Please design the shaft that brings drive out of a differential to the right-hand universal joint. One a year.

All distances are from the differential's centre, going outward.
- The side gear has a 6 mm square socket, with its floor at 6 mm and its mouth at 14 mm.
- The differential's case guides the shaft in a 12 mm bore that ends at 39 mm.
- A fixed wall with a 29.5 mm opening surrounds the shaft up to 42 mm.
- The joint's centre is at 52 mm. There, a 12 mm cube sits on a 3.97 mm cross pin, which swings in your part. The pin's two clips stand 22.2 mm apart, outside your part.
- The mating shaft holds the cube by a fork of its own, a quarter turn from yours. It is 22 mm across, and its ears are 10.5 mm wide and reach 5.5 mm past the joint's centre toward you, with 1.5 mm chamfers round their tips.

The joint bends up to 12.4° each way. Your shaft must be free to slide at least 1 mm in and out. Peak torque is 4.5 Nm, reversing. The joint is greased and open to dust.

Everything is cut from one piece of C45, so no joint has to carry the torque: turned first, then the square and the fork are milled.

The square measures 5.94 mm. At 4.5 Nm it is the most stressed section, with 4,500 / (0.208 × 5.94³) = 103 MPa of shear. Its shoulder stands 1.3 mm off the side gear, and the fork 2 mm off the case, so the shaft slides 1.3 mm either way. Between them an 11.94 mm journal runs in the case.

The fork is 22 mm across, with a 12.2 mm slot for the cube. The slot's floor lies 8 mm from the joint's centre, which the tilted cube clears. Beside the ears the fork is cut back just as far, for the mating ears reach 7.4 mm at full bend. Each ear takes 263 N and bends with about 28 MPa at its root.

The pin rocks in the ears, so they are hardened and their 4 mm holes ground.

The model, in build123d:

```python
"""Right output. It plugs into the side gear, and runs in the case; z runs outward to its fork"""

from collections import namedtuple
from build123d import *

RIGHT = -1
LEFT = 1
SIDES = (RIGHT, LEFT)
RUNNING = 0.06  # comes off a pin that turns in a reamed hole
LEAD_IN = 0.4  # chamfer of the mouths and lugs that are put together
AXLE_D = 8
PIVOT_Y = 44
PIN_D = 4
DIFF_Y = 8
OUTPUT_D, SQUARE, SQUARE_PLAY, SQUARE_L, PLUNGE = 12, 6, 0.06, 8, 1.3  # each output slides so far either way in the square of its side gear
SIDE_GEAR_END = 14
FORK_D, FORK_TIP, FORK_CHAMFER, FORK_SLOT, FORK_DEPTH, FORK_ROOT, EAR_W, EAR_FILLET = 22, 5.5, 1.5, 12.2, 8, 11, 10.5, 1  # lengths from the joint's centre
LOCK_PIN_D = PIN_D
UP = (0, 0, 1)
DOWN = (0, 0, -1)
AHEAD = (1, 0, 0)
TO_LEFT = (0, 1, 0)
TO_RIGHT = (0, -1, 0)
CUT, ON_BASE = Mode.SUBTRACT, (Align.CENTER, Align.CENTER, Align.MIN)
POINT = 0.3  # a drill's point, in diameters
Drilled = namedtuple("Drilled", "at along d depth tap thread sink ream flat blind", defaults=(0, 0, 0, False, False, False))


def facing(at, axis=UP, x=None):
    """The plane at a point whose z runs along the axis."""
    return Plane(at, x_dir=x or (TO_LEFT if abs(Vector(axis).X) > 0.99 else AHEAD), z_dir=axis)


def place(at, axis=UP, x=None):
    return Location(facing(at, axis, x))


def both_sides(half):
    """A whole outline from its corners on the +y side, listed along +x."""
    return [(x, -y, *r) for x, y, *r in half] + half[::-1]


def outline(corners, plane=Plane.XY):
    """A sketch through corners (x, y) or (x, y, radius)."""
    with BuildSketch(plane) as sketch:
        Polygon(*[c[:2] for c in corners], align=None)
        for x, y, *radius in corners:
            if radius:
                fillet(sketch.vertices().sort_by_distance((x, y, 0))[0], radius[0])
    return sketch.sketch


def oblong(x0, x1, y0, y1, *radius):
    return [(x0, y0, *radius), (x1, y0, *radius), (x1, y1, *radius), (x0, y1, *radius)]


def slab(corners, start, end, plane=Plane.XY, mode=Mode.ADD):
    """Extrudes an outline between two heights over the plane."""
    extrude(outline(corners, plane.offset(start)), amount=end - start, dir=plane.z_dir, mode=mode)


def turn(profile, plane=Plane.XY, mode=Mode.ADD):
    """Revolves a profile (radius, z) about the plane's z axis."""
    revolve(outline(profile, Plane(plane.origin, plane.x_dir, -plane.y_dir)), Axis(plane.origin, plane.z_dir), mode=mode)


def rod(d, at, along, length, mode=Mode.ADD):
    with Locations(place(at, along)):
        Cylinder(d / 2, length, align=ON_BASE, mode=mode)


def solid_of(profile):
    """Closes a turned outside, listed along +z, on the axis."""
    return [(0, profile[0][1])] * (profile[0][0] > 0) + profile + [(0, profile[-1][1])] * (profile[-1][0] > 0)


def chamfered(d, z0, z1, first=0.0, last=0.0):
    """One diameter of a turned outside, with a chamfer at either end."""
    r = d / 2
    return [(r - first, z0)] * bool(first) + [(r, z0 + first), (r, z1 - last)] + [(r - last, z1)] * bool(last)


def reamed(at, along, d, depth, lead=LEAD_IN):
    return Drilled(at, along, d, depth, sink=d + 2 * lead, ream=True)


def drill(holes):
    """Cuts holes. Threads are plain, at their major diameter; a blind one ends in the drill's point."""
    for h in holes:
        r = h.d / 2
        wall = [(h.tap / 2, 0), (h.tap / 2, h.thread)] + [(r, h.thread), (r, h.depth)] * (h.depth > h.thread) if h.tap else [(r, 0), (r, h.depth)]
        if h.sink:
            wall[:1] = [(h.sink / 2, 0), (wall[0][0], h.sink / 2 - wall[0][0])]
        point = POINT * h.d if h.blind or h.tap and h.depth > h.thread else 0
        turn([(0, 0), *wall, (0, h.depth + point)], facing(h.at, h.along), CUT)


FORK_HOLE = reamed((0, FORK_D / 2, 0), TO_RIGHT, LOCK_PIN_D, FORK_D, 0.3)


def fork(plane):
    """Leaves two ears on the plane's y axis, round a joint at its origin; the shaft runs on along +z."""
    size, wall = FORK_D / 2 + 1, FORK_SLOT / 2
    cheek = [(-FORK_TIP, wall + LEAD_IN), (LEAD_IN - FORK_TIP, wall), (FORK_DEPTH, wall, EAR_FILLET)]
    slab(both_sides(cheek), -size, size, Plane(plane.origin, plane.z_dir, -plane.x_dir), CUT)
    for way in SIDES:
        side = [(-FORK_TIP, way * EAR_W / 2), (FORK_DEPTH, way * EAR_W / 2, EAR_FILLET), (FORK_DEPTH, way * size), (-FORK_TIP, way * size)]
        slab(side, -size, size, Plane(plane.origin, plane.z_dir, plane.y_dir), CUT)


OUTPUT_SHOULDER = SIDE_GEAR_END + PLUNGE
OUTPUT_TIP, OUTPUT_SQUARE = OUTPUT_SHOULDER - SQUARE_L + 0.3, oblong(*[way * (SQUARE - SQUARE_PLAY) / 2 for way in SIDES * 2])


def output_joint(side):
    return PIVOT_Y - side * DIFF_Y


def output_profile(side):
    joint = output_joint(side)
    return [*chamfered(AXLE_D, OUTPUT_TIP, OUTPUT_SHOULDER, first=1.2), *chamfered(OUTPUT_D - RUNNING, OUTPUT_SHOULDER, joint - FORK_ROOT, first=LEAD_IN), *chamfered(FORK_D, joint - FORK_ROOT, joint + FORK_TIP, 0.3, FORK_CHAMFER)]


def output_hole(side):
    return FORK_HOLE._replace(at=(0, FORK_D / 2, output_joint(side)))


side = RIGHT

with BuildPart() as corners:
    rod(OUTPUT_D, (0, 0, OUTPUT_TIP), UP, OUTPUT_SHOULDER - OUTPUT_TIP)
    slab(OUTPUT_SQUARE, OUTPUT_TIP, OUTPUT_SHOULDER, mode=CUT)
with BuildPart() as output:
    turn(solid_of(output_profile(side)))
    add(corners.part, mode=CUT)
    fork(facing((0, 0, output_joint(side)), DOWN))
    drill([output_hole(side)])

result = output.part
```
